A robot joint is locked by a sliding pin that stops a four-armed star on the motor shaft. Heights are from the bulkhead's top, with the pin held down.

- Guide: a fixed bronze sleeve, 8 mm bore, from −6.3 to 11.4 mm, open on one side from 2 to 6 mm for the star. The hole under it ends at −7 mm.
- Star: 2 mm thick, from 3 to 5 mm. Its tips pass about 2.1 mm from the pin's axis and must run free while the pin is down.
- A spring, 3.8 mm across and 14 mm long when free, lifts the pin 3 mm. It must stay with the pin in assembly.
- A solenoid's 3 mm rod pushes it back down; its tip then stands at 9 mm.
- Raised, the pin takes blows of about 200 N, plus shock.
- 9,000 a year.

Up, the pin must block the star; down, it must let it pass without leaving its guide. So it is shaped like a spool. A stem of 3 mm, from 2.5 to 6.5 mm, gives the tips about 0.6 mm of air. A full-width head above it stays guided over the window, and a full-width body below it rises into the star's path.

The spring sits in a pocket 4.3 mm wide from below. The pocket ends at 0, so the star, which meets the raised body between 0 and 2 mm, strikes solid metal. The last millimetre narrows to 3.75 mm and grips the spring's end coil, so pin and spring go in as one.

Repeated blows and sliding call for a hard surface: 42CrMo4, turned in one chucking, hardened and ground to 7.94 mm. That leaves 0.06 mm in the sleeve, enough to slide under a weak spring.

CAD program (CadQuery, mm):

```python
"""Brake pin."""

import cadquery as cq

STAR_Z = 3
PIN_D = 7.94
PIN_DEPTH = 7
PIN_STEM = 3
PIN_HEAD_H = 2.5
PIN_POCKET = 4.3
BRAKE_STROKE = 3
SPRING_GRIP, SPRING_GRIP_L = 3.75, 1  # the end of the pin's pocket keeps the spring by its last coil
DECK_Z = 12


def brake_pin_outline():
    """As the solenoid holds it down; z = 0 is the top of the bulkhead."""
    body, stem, top = PIN_D / 2, PIN_STEM / 2, DECK_Z - BRAKE_STROKE
    chamfer = 0.3
    return [
        (0, 0),
        (SPRING_GRIP / 2, 0),
        (SPRING_GRIP / 2, -SPRING_GRIP_L),
        (PIN_POCKET / 2, -SPRING_GRIP_L),
        (PIN_POCKET / 2, -PIN_DEPTH),
        (body - chamfer, -PIN_DEPTH),
        (body, -PIN_DEPTH + chamfer),
        (body, STAR_Z - 0.5),
        (stem, STAR_Z - 0.5),
        (stem, top - PIN_HEAD_H),
        (body, top - PIN_HEAD_H),
        (body, top),
        (0, top),
    ]


def make_brake_pin():
    return (
        cq.Workplane("XZ")
        .polyline(brake_pin_outline())
        .close()
        .revolve(360, (0, 0), (0, 1))
    )


result = make_brake_pin()
```
